Design the housing that holds a small laser scanner in the right front corner of a sweeper, and lets it see as far round the corner as the bodywork allows. Datum: x = 0 on the centreline and negative to the right, y = 0 at the nose and growing rearward, z = 0 on the ground.

The scanner is 56 mm across, 38 mm high and weighs 0.2 kg. Its axis is at (-257, 58) and its base at z = 241. It has two M3 threads 18 mm either side of the axis along x, and two leads, 5 and 3 mm thick, side by side from the middle of its base.

The outer skin is 4 mm thick, with faces at y = 0 and x = -315 and a corner radius of 115. Its slot is 42 mm high about z = 262, and runs from x = -138 round to y = 278. A steel deck lies above, underside at z = 292, with 4.5 mm holes at (-170, 32), (-256, 97) and (-277, 180). Rain and road dirt get in. 200 a year.

Two grooves run from the ends of the slot to the scanner, and their backs aim at its axis. That opens 229° of view at mid-height. They meet in a niche that leaves 1 mm round the scanner and is open to the corner.

The grooves are round-backed and cross each other, which would need a mould with several slides. At 200 a year I sinter the pod in PA12, with 2 mm walls.

A 2 mm facing follows the skin 0.3 mm behind it and runs 6 mm past the slot's ends, so nobody looks into the machine. Three 10 mm bosses reach up to the deck, with 3.2 mm holes 13 mm deep for tapping screws from above; thin ribs tie them to the shell. The floor has two 3.4 mm holes for the scanner's screws and a 10 mm hole for its two leads.

CAD program (FreeCAD, mm):

```python
"""Right pod."""

import math
import FreeCAD as App
import Part
from FreeCAD import Vector

UP = Vector(0, 0, 1)
LEFT = Vector(1, 0, 0)
CLEAR = {3: 3.4, 4: 4.5, 5: 5.5, 6: 6.6, 8: 9}  # clearance holes, ISO 273 medium
SHEET = 3
PLAY = 0.3
HALF_W = 315
LENGTH = 1060
NOSE_R = 115
PANEL_T = 4
SCANNER_D = 56
LINER_T = 2
SLOT_Z, SLOT_H, SLOT_FRONT_X, SLOT_SIDE_Y, SCANNER_XY = 262, 42, 138, 278, (257, 58)
FRONT_DECK_Z = 295


def link(a, b, r, normal=UP):
    """Two equal circles and the tangents between them."""
    way = (b - a).normalize()
    side = normal.cross(way) * r
    tip = way * r
    return Part.Face(Part.Wire([
        Part.Arc(a + side, a - tip, a - side).toShape(),
        Part.LineSegment(a - side, b - side).toShape(),
        Part.Arc(b - side, b + tip, b + side).toShape(),
        Part.LineSegment(b + side, a + side).toShape(),
    ]))


def holes(seats, d, depth=12):
    """A hole under each seat."""
    return [Part.makeCylinder(d / 2, depth, seat, -UP) for seat in seats]


POD_BOSSES = [(170, 32), (256, 97), (277, 180)]
SCANNER_SCREWS = (-18, 18)


def body(inset, rear, start, end):
    """The half of the body at positive x, from start to end along z."""
    side, r = HALF_W - inset, NOSE_R - inset
    lean = r * math.sqrt(0.5)
    a = Vector(0, inset, start)
    b = Vector(side - r, inset, start)
    mid = Vector(side - r + lean, inset + r - lean, start)
    c = Vector(side, inset + r, start)
    d = Vector(side, rear, start)
    e = Vector(0, rear, start)
    plan = Part.Wire([
        Part.LineSegment(a, b).toShape(),
        Part.Arc(b, mid, c).toShape(),
        Part.LineSegment(c, d).toShape(),
        Part.LineSegment(d, e).toShape(),
        Part.LineSegment(e, a).toShape(),
    ])
    return Part.Face(plan).extrude(UP * (end - start))


def scoop(start, end, z, height, outward, wall):
    """A level, round-backed groove whose back runs from start through end, grown by wall."""
    start, end = Vector(*start, z), Vector(*end, z)
    length = (end - start).Length
    way = (end - start).normalize()
    out = Vector(way.y, -way.x, 0) * outward
    origin = start - way * 20
    face = link(origin + out * (height / 2), origin + out * 150, height / 2 + wall, way)
    return face.extrude(way * (length + 100))


def niche(centre, outward, z, height, wall):
    """The room for a scanner, open to its corner, grown by wall."""
    r = SCANNER_D / 2 + 1 + wall
    a = Vector(*centre, z - height / 2 - wall)
    return link(a, a + Vector(60, 60 * outward, 0), r).extrude(UP * (height + 2 * wall))


def make_left_pod():
    def hollow(wall):
        return [
            scoop((SLOT_FRONT_X, 0), SCANNER_XY, SLOT_Z, SLOT_H, 1, wall),
            scoop((HALF_W, SLOT_SIDE_Y), SCANNER_XY, SLOT_Z, SLOT_H, -1, wall),
            niche(SCANNER_XY, -1, SLOT_Z, SLOT_H, wall),
        ]

    x, y = SCANNER_XY
    floor, top, inset = SLOT_Z - SLOT_H / 2, FRONT_DECK_Z - SHEET, PANEL_T + PLAY

    parts = hollow(LINER_T)
    low, high = floor - 3, floor + SLOT_H + 3
    parts.append(body(0, LENGTH, low, high).cut(body(inset + LINER_T, LENGTH + 1, low - 1, high + 1)))  # facing behind the skin's slot
    for boss, (u, v) in zip(POD_BOSSES, ((16, -14), (22, -4), (24, -4))):
        parts.append(Part.makeCylinder(5, 15, Vector(*boss, top - 15)))
        foot = Vector(*boss, top - 24)
        parts.append(link(foot, foot + Vector(u, v, 0), 1.2).extrude(UP * 22))
    pod = parts[0]
    for part in parts[1:]:
        pod = pod.fuse(part).removeSplitter()

    corner = Part.makeBox(HALF_W - SLOT_FRONT_X + 6, SLOT_SIDE_Y + 6, top - floor + 10,
                          Vector(SLOT_FRONT_X - 6, 0, floor - 10))
    pod = pod.common(body(inset, LENGTH, floor - 10, top).common(corner))

    cuts = hollow(0)
    cuts += holes([Vector(*boss, top) for boss in POD_BOSSES], 3.2, 13)
    cuts += holes([Vector(x + u, y, floor) for u in SCANNER_SCREWS], CLEAR[3])
    cuts += holes([Vector(x, y, floor)], 10)
    for tool in cuts:
        pod = pod.cut(tool)
    return pod.removeSplitter()


result = make_left_pod().mirror(Vector(0, 0, 0), LEFT)
Part.show(result)
```
